- Holds a latching solenoid and guides its locking pin, under the hip drive of a leg exoskeleton.
- Datum: hip axis at the gear's output face; x fore and aft, y up, z outward.
- Seat: flat at y = -46, 48 mm wide, z = 42 to 54, with M4 threads at x = ±17.5, z = 48, and 4 mm dowels at x = ±8, z = 47, standing out 5 mm.
- Pin: 4 mm, hardened, on the line y = -63. It enters a turning disc whose face is at z = 41.
- A hardened bush, 8 mm outside and 8 long, is available for it.
- Solenoid: 20 x 22 mm, z = 50 to 85, mounting face at y = -52, M3 threads at z = 60 and 76.
- Nothing may reach below z = 42.
- Motor: its rotor, 90 mm across, spins about the hip axis from z = 61 to 91.
- Side load on the pin: 1,560 N along x, centred near z = 38.7.
- Needed: two a year.

The side load acts outside the guide, 7.3 mm from the bush's middle, so pressure piles up at one end. On the 8 mm bush it reaches 1,560 / (8 x 8) x (1 + 6 x 7.3 / 8) = about 158 MPa, which 6061 aluminium bears at a yield of 276. A bare 4 mm pin would double that and crush its hole.

The holder is milled from one block, so bush, seat and solenoid face keep their places. A block 8 mm thick surrounds the bush, starting at z = 42, as near to the disc as allowed. A 6 mm plate runs out to z = 85 above the solenoid, and its two countersunk screws go in from the seat side, beyond the mount. Their heads must not stand proud, as the rotor spins 1 mm above the plate.

Dowels, not screws, take the force: each sees about 1.1 kN, or 90 MPa of shear. The ears are 48 mm wide, so the two M4 screws resist tipping with a long lever.

The model, in build123d:

```python
"""Solenoid holder."""

from build123d import *

CLEAR = {3: 3.4, 4: 4.5, 5: 5.5, 6: 6.6}
SINK = {3: 6.72, 4: 8.96, 5: 11.2}  # heads to ISO 10642
MOUNT_D = 92
MOUNT_END = 54
LUG_BACK = 42
PAD_W = 48
EAR_X = 17.5
EAR_Z = 48
DOWELS = {"Ring dowel": (3, 30), "Disc dowel": (4, 10), "Drum stop pin": (8, 16), "Holder dowel": (4, 10)}
RATCHET_PCD = 126
SOLENOID_H = 22
SOLENOID_Z = (50, 85)
BUSH_D, BUSH_L = 8, SOLENOID_Z[0] - LUG_BACK  # drill bush to DIN 179
HOLDER_DOWEL_X, HOLDER_DOWEL_Z, HOLDER_DOWEL_DEPTH, HOLDER_DOWEL_PLAY = 8, 47, 6, 0.1
HOLDER_W, SOLENOID_SCREWS = 22, (60, 76)
HOLDER_FLOOR = RATCHET_PCD / 2 - SOLENOID_H / 2


def broken(points):
    """A turned outline as (radius, z), from corners (diameter, z) or (diameter, z, chamfer)."""
    corners, out = [Vector(p[0] / 2, p[1]) for p in points], []
    for k, point in enumerate(points):
        here, beside = corners[k], (corners[k - 1], corners[(k + 1) % len(points)])
        out += [here + (other - here).normalized() * point[2] for other in beside] if len(point) > 2 else [here]
    return [(p.X, p.Y) for p in out]


def half_section(points):
    with BuildSketch(Plane.XZ) as section:
        with BuildLine():
            Polyline(*broken(points), close=True)
        make_face()
    return section.sketch


def discs(centres, d, plane):
    with BuildSketch(plane) as sketch:
        with Locations(*centres):
            Circle(d / 2)
    return sketch.sketch


def panel(x, y, plane, radius=0):
    """A rectangle between two x and two y."""
    with BuildSketch(plane) as sketch:
        with Locations((sum(x) / 2, sum(y) / 2)):
            size = abs(x[1] - x[0]), abs(y[1] - y[0])
            RectangleRounded(*size, radius) if radius else Rectangle(*size)
    return sketch.sketch


def level(z):
    return Plane.XY.offset(z)


def about(width):
    return (-width / 2, width / 2)


def blind_hole(d, depth):
    """A plain hole below z = 0, with the drill's point."""
    with BuildPart() as hole:
        revolve(half_section([(0, 0), (d, 0), (d, -depth), (0, -depth - 0.3 * d)]), Axis.Z)
    return hole.part


HOLDER_DOWELS = [(x, -MOUNT_D / 2, HOLDER_DOWEL_Z) for x in (-HOLDER_DOWEL_X, HOLDER_DOWEL_X)]

top, plate = Plane.XZ.offset(MOUNT_D / 2), HOLDER_FLOOR - MOUNT_D / 2
with BuildPart() as holder:
    extrude(panel(about(HOLDER_W), (LUG_BACK, SOLENOID_Z[1]), top), plate)
    extrude(panel(about(PAD_W), (LUG_BACK, MOUNT_END), top), plate)
    fillet(holder.edges().filter_by(Axis.Y).filter_by(lambda e: abs(e.center().Z - MOUNT_END) < 0.01 and abs(e.center().X) < HOLDER_W / 2 + 1), 3.5)
    extrude(panel(about(HOLDER_W), (LUG_BACK, SOLENOID_Z[0]), top), plate + SOLENOID_H)
    extrude(discs([(0, -RATCHET_PCD / 2)], BUSH_D, level(LUG_BACK)), BUSH_L, mode=Mode.SUBTRACT)
    with Locations(*[Location(p, (-90, 0, 0)) for p in HOLDER_DOWELS]):
        add(blind_hole(DOWELS["Holder dowel"][0] + HOLDER_DOWEL_PLAY, HOLDER_DOWEL_DEPTH), mode=Mode.SUBTRACT)
    extrude(discs([(-EAR_X, EAR_Z), (EAR_X, EAR_Z)], CLEAR[4], top), plate, mode=Mode.SUBTRACT)
    with Locations(*[Location((0, -MOUNT_D / 2, z), (-90, 0, 0)) for z in SOLENOID_SCREWS]):
        CounterSinkHole(CLEAR[3] / 2, SINK[3] / 2, plate, 90)

result = holder.part
```
